This heat sink cools the power semiconductors in an induction heater's dusty, fan-cooled mains box. Expect at most 15 W on average and 60 W in 4 s pulses, both estimates; an 80 °C cut-out on it ends the heating.

Datum, mm: x out of the device face towards the devices, y from mid-length towards the 50 mm exhaust fan, z up from the supporting spacers.

Devices, M3 at z 14.5, reaching 6 deep at most: two transistors on 20 x 25 pads, y -31 and -7; rectifier 22 wide, y 25.

Spacers 6 across, at x -3: M3 screws from below at y ±45, reaching 8.4 deep; an M3 bolt from above to the floor at y 9.

On top: cut-out, M3 at (-3,-19); 12.5 square glued tie mounts at (-18,-28) and (-18,37).

Room: x -33 to 0, y -60 to 70, z 0 to 45. 3000 a year.

The devices need a flat face, with fins behind it that lie along the fan's air. A plain comb profile in aluminium 6063-T6 gives both, so I saw it to length, then drill and tap it in a jig. The outer spacers end at y ±48, so 100 mm is long enough.

Four fins, 2 mm thick with 7 mm gaps, run along y. An even number leaves a gap at mid-height, z 11 to 18, so the device holes at z 14.5 come out between fins and can be tapped right through.

The base is 6 mm thick. That gives the device screws their full thread and leaves 1.3 mm either side of the 3.4 mm bolt hole that runs down through it. The holes for the screws from below are tapped 10 mm deep. The top fin is a flat shelf for the tie mounts.

A pulse brings at most 60 x 4 = 240 J. About 93 g of aluminium at 0.9 J/gK warms by some 3 K. The temperature over a working session is to be tested.

The part in build123d (millimetres):

```python
"""Heat sink. A length of plain comb profile; the device face is x = 0."""

from build123d import *

CLEAR_M3 = 3.4
SINK_X = -30
SINK_Y = 153
SINK_L = 100
SINK_W = 28
SINK_BASE = 6
SINK_TAP = 10
FIN, FIN_PITCH, FINS = 2, 9, 4
SINK_H = (FINS - 1) * FIN_PITCH + FIN
SINK_SCREWS = [(SINK_X - SINK_BASE / 2, SINK_Y + y) for y in (-45, 45)]
SINK_POST = (SINK_X - SINK_BASE / 2, 162)  # a bolt through sink and board takes the sink's weight to the floor
MOSFETS = (122, 146)
BRIDGE_Y = 178
DEVICE_Z = SINK_H / 2
CUTOUT_Y = 134
BASE = (Align.CENTER, Align.CENTER, Align.MIN)

corner = (Align.MAX, Align.MIN)
with BuildPart() as sink:
    with BuildSketch(Plane.XZ) as section:
        Rectangle(SINK_BASE, SINK_H, align=corner)
        with Locations([(0, n * FIN_PITCH) for n in range(FINS)]):
            Rectangle(SINK_W, FIN, align=corner)
        fillet(section.vertices(), 0.6)
    extrude(amount=SINK_L / 2, both=True)
    with Locations(Plane.YZ), Locations([(y - SINK_Y, DEVICE_Z) for y in (*MOSFETS, BRIDGE_Y)]):
        Hole(1.5, SINK_BASE)
    with Locations([(x - SINK_X, y - SINK_Y) for x, y in SINK_SCREWS]):
        Cylinder(1.5, SINK_TAP, align=BASE, mode=Mode.SUBTRACT)
    with Locations((-SINK_BASE / 2, CUTOUT_Y - SINK_Y, SINK_H)):
        Hole(1.5, SINK_TAP)
    with Locations((-SINK_BASE / 2, SINK_POST[1] - SINK_Y)):
        Hole(CLEAR_M3 / 2)

result = sink.part
```
